The first piece of a collaborative robot arm bolts to a steel plate that leans 45° and receives the arm's first joint. Measured from the plate along the joint's axis, the joint's flange plugs in from above: its 99.96 mm spigot ends at 82 mm, and the joint's turning housing begins at 95 mm. Eight M4 holes point outward from the spigot at 88.5 mm, one of them 3° out of step; that one belongs 19.5° from a dowel, clockwise seen from above, on the plate's downhill side. Under the spigot a ring of sixteen M4 screw heads, 84 mm across, reaches down to 78 mm. A rubber band round the base, from 82.8 mm up, covers the screws and wipes the turning housing. The plate has four M8 threads on a 132 mm circle and, between them on the same circle, two opposite 6 mm dowels standing 8 mm proud. The cart's cover leaves a 155 mm hole. Three leads pass up the middle. Loads are 160 N m of tipping and 157 N m of twist. Make 200 a year.

Everything here is round about one axis, so I turn it from 6061-T6 and then drill the holes.

The foot is 149 mm across and passes the cover's hole. It is 30 mm thick, with M8 heads sunk onto 16 mm of metal. Tipping pulls the worst screw with only about 730 N. A reamed hole takes one dowel, and a slot 2 mm longer along the radius takes the other, so scatter in their distance does not jam the foot. With the dowels opposite each other the foot would also go on half a turn round, and the arm would then swing to the wrong side. So the round hole stands 10° round the circle, toward the downhill side, and the slot stays where it is, 19.5° from the odd screw. I ask the plate's designer to move the round hole's dowel by the same 10°; the foot does not go onto a plate whose dowels are still opposite. Half a turn round, hole and slot now each miss the dowels by 2 × 66 × sin 5° = 11.5 mm, and the foot can't seat.

The neck is 112 mm outside with a 102 mm bore, a 5 mm wall. 160 N m bends it to 160,000 / 43,000 = 3.7 MPa. Near the top the bore narrows to 88 mm, 2 mm clear of the screw heads all round, and the 100 mm socket is cut into that thicker ring, which leaves a ledge under the spigot. Countersunk seats for the eight M4 screws lie in a shallow rebate that a rubber band covers. The odd screw lets the joint fit one way only.

The part in CadQuery (millimetres):

```python
"""Arm base. Four M8 on a 132 mm circle and two dowels, one in a hole and one in a radial slot"""

from math import cos, radians, sin
import cadquery as cq

BASE_TO_SHOULDER = 152
branch_d, mouth, band_w = 112, 58, 11.2
# what follows lies under the covers
socket_d, socket, throat_d, link_at, link_screw, screws = 100, 12, 88, 5.5, (4, 12), 8
TIGHT = 0.02
REBATE = 1
KEY_ANGLE = 3  # one link screw stands so far out of step, and each link fits one way only
FOOT_D, FOOT_H, FOOT_R, FOOT_SCREW, FOOT_SEAT, FOOT_DOWEL, BASE_BORE = 149, 30, 66, (8, 30), 16, (6, 16), 102
FOOT_DOWEL_DEPTH, FOOT_SLOT = 10, 2  # in the foot
FOOT_KEY = 10  # the round hole and its dowel stand so many degrees out of line, and the foot fits one way only
CLEAR = {4: 4.5, 8: 9}
CSK_HEAD = 2.24


def ring_of(radius, count, start=0.0):
    """Evenly spaced points on a circle."""
    return [(radius * cos(radians(start + 360 * k / count)), radius * sin(radians(start + 360 * k / count))) for k in range(count)]


def bore(diameter, z0, z1, points):
    return cq.Workplane("XY", origin=(0, 0, z0)).pushPoints(points).circle(diameter / 2).extrude(z1 - z0)


SOCKET_HEAD = {8: (13, 6)}  # head and key


def link_screws():
    """Countersunk screws through a socket into the flange in it; the band hides them."""
    size, face = link_screw[0], branch_d / 2 - REBATE - 0.1
    hole_r, head_r = CLEAR[size] / 2, CSK_HEAD * size / 2
    seat = (
        cq.Workplane("XZ", origin=(0, 0, BASE_H - link_at))
        .polyline([
            (face - 8, 0),
            (face - 8, hole_r),
            (face + hole_r - head_r, hole_r),
            (face + 0.2, head_r + 0.2),
            (face + 0.2, 0),
        ])
        .close()
        .revolve(360, (0, 0), (1, 0))
    )
    step = 360 / screws
    angles = [180 - step * (k + 0.5) for k in range(screws)]
    angles[0] += KEY_ANGLE
    return [seat.rotate((0, 0, 0), (0, 0, 1), angle) for angle in angles]


BASE_H = BASE_TO_SHOULDER - mouth
FOOT_SCREWS, FOOT_DOWELS = ring_of(FOOT_R, 4, 45), ring_of(FOOT_R, 1, FOOT_KEY) + ring_of(FOOT_R, 1, 180)

neck, floor = branch_d / 2, BASE_H - socket
inside, rebate = socket_d / 2, neck - REBATE

base = (
    cq.Workplane("XZ")
    .polyline([
        # foot
        (BASE_BORE / 2, 0.5),
        (BASE_BORE / 2 + 0.5, 0),
        (FOOT_D / 2 - 0.5, 0),
        (FOOT_D / 2, 0.5),
        (FOOT_D / 2, FOOT_H - 1),
        (FOOT_D / 2 - 1, FOOT_H),
        (neck + 2, FOOT_H),
        (neck, FOOT_H + 2),
        # the band's rebate
        (neck, BASE_H - band_w),
        (rebate, BASE_H - band_w),
        (rebate, BASE_H),
        # socket
        (inside + 0.5, BASE_H),
        (inside, BASE_H - 0.5),
        (inside, floor),
        # throat
        (throat_d / 2, floor),
        (throat_d / 2, floor - 5),
        (BASE_BORE / 2, floor - 12),
    ])
    .close()
    .revolve(360, (0, 0), (0, 1))
)

for screw in link_screws():
    base = base.cut(screw)

base = (
    base
    .cut(bore(CLEAR[FOOT_SCREW[0]], 0, FOOT_H, FOOT_SCREWS))
    .cut(bore(SOCKET_HEAD[FOOT_SCREW[0]][0] + 0.5, FOOT_SEAT, FOOT_H, FOOT_SCREWS))
    .cut(bore(FOOT_DOWEL[0] + TIGHT, 0, FOOT_DOWEL_DEPTH, FOOT_DOWELS[:1]))
)

foot_slot = (
    cq.Workplane("XY")
    .pushPoints(FOOT_DOWELS[1:])
    .slot2D(FOOT_SLOT + FOOT_DOWEL[0] + TIGHT, FOOT_DOWEL[0] + TIGHT)
    .extrude(FOOT_DOWEL_DEPTH)
)

result = base.cut(foot_slot)
```
